A furnace chamber at 850 °C ends in a rear wall 830 mm wide and 798 high, whose bare face is swept by the circulating air and can be seen from the mouth. Behind it lie 25 mm of fibre board and 40 mm of microporous panel, through which some 480 W/m² passes, and in front of it a steel air tunnel stops 5 mm short when cold and grows 1.3 mm nearer when hot. One man lays the wall by hand with 1 mm mortar joints, and its plain full-length units, those without any hole, come to 840 a year.

Small sawn units suit one man working by hand, and they need no mould. I use light firebrick, cut from 9 x 4.5 x 2 inch stock to 227 x 113 x 50 mm. With 1 mm of mortar the pitch is 228 x 114, so seven courses make the 798 mm height. Three bricks and a 146 mm closer make the 830 mm width. With the closer at alternate ends, the upright joints shift by at least 82 mm from course to course.

The brick stands on its long edge, so the wall is only 50 mm thick. At 0.25 W/m K that takes 480 x 0.05 / 0.25 = 96 K off the temperature before the fibre board.

The front face is flat, because the steel tunnel comes within 3.7 mm of it when hot. Its four edges are rubbed down by 1 mm, as a sharp sawn edge of this soft brick crumbles and the grit would go round with the air. The hidden edges stay as sawn.

CAD program (CadQuery, mm):

```python
"""Back brick."""

import cadquery as cq

ARRIS = 1  # rubbed edges of the facing bricks
MORTAR = 1  # each brick is sawn so much under its pitch; the mortar in the joints is left out
BRICK_L, BRICK_H, BRICK_T = 228, 114, 50

result = (
    cq.Workplane("XY")
    .box(BRICK_L - MORTAR, BRICK_H - MORTAR, BRICK_T, centered=(True, True, False))
    .faces(">Z")
    .edges()
    .chamfer(ARRIS)
)
```
